Ballast in our test craft lies in sheet trays on the cabin floor, held down by M8 eye bolts. I need the anchor that each eye screws into.

Take the floor's top face as datum. The floor is a soft board 6 mm thick. Directly under it runs an aluminium tube, 30 mm wide and 60 mm deep with 1.5 mm walls, and the anchor belongs on its centre line. Half of the anchors stand near an end of their tube, which is bevelled underneath: there the lower wall stops 4 mm beyond the anchor's axis. The eye's shank is 13 mm long and passes through the tray's 1.5 mm sheet first. The tray must be clamped against metal, not against the board. Nothing may stand above the floor or below the tube.

Design for the eye's full rating, 1.4 kN upward. It is dry there. Quantity: 24 a year.

A 1.5 mm tube wall is too thin for an M8 thread, and a nut inside the tube could not be reached. So the anchor is a bush through the whole tube, welded to its upper and lower walls. At the bevelled ends the lower weld can run round only about two thirds of the bush. The upper one is whole everywhere, and even alone it would see only 1,400 / (π × 16 × 1.5) = 19 MPa. It is 6061-T6, like the tube.

Its length is 60 + 6 = 66 mm: flush with the floor above, where the tray bears on it, and flush with the tube below. At 16 mm diameter it leaves 4 mm of metal round the thread and 7 mm of tube on each side.

The thread is 16 mm deep, and the eye fills 11.5 mm of it. At 1.4 kN the thread shear is about 1,400 / (π × 8 × 11.5 / 2) = 10 MPa. The core hole runs right through. Bar is drilled, tapped and parted off, with no second operation.

CAD program (CadQuery, mm):

```python
"""Lashing bush."""

import cadquery as cq

PITCH = {3: 0.5, 4: 0.7, 5: 0.8, 6: 1, 8: 1.25, 10: 1.5, 12: 1.5, 16: 2}
FLOOR_TUBE = (30, 60, 1.5)
LASHING_BUSH_D = 16
LASHING_TAP = 16
FLOOR_T = 6

LASHING_BUSH_H = FLOOR_TUBE[1] + FLOOR_T


def make_lashing_bush():
    """Stands through bearer and floor, so that the eye clamps the ballast tray on metal."""
    return (
        cq.Workplane("XY")
        .circle(LASHING_BUSH_D / 2)
        .extrude(-LASHING_BUSH_H)
        .faces(">Z")
        .workplane()
        .cboreHole(8 - PITCH[8], 8, LASHING_TAP)
    )


result = make_lashing_bush()
```
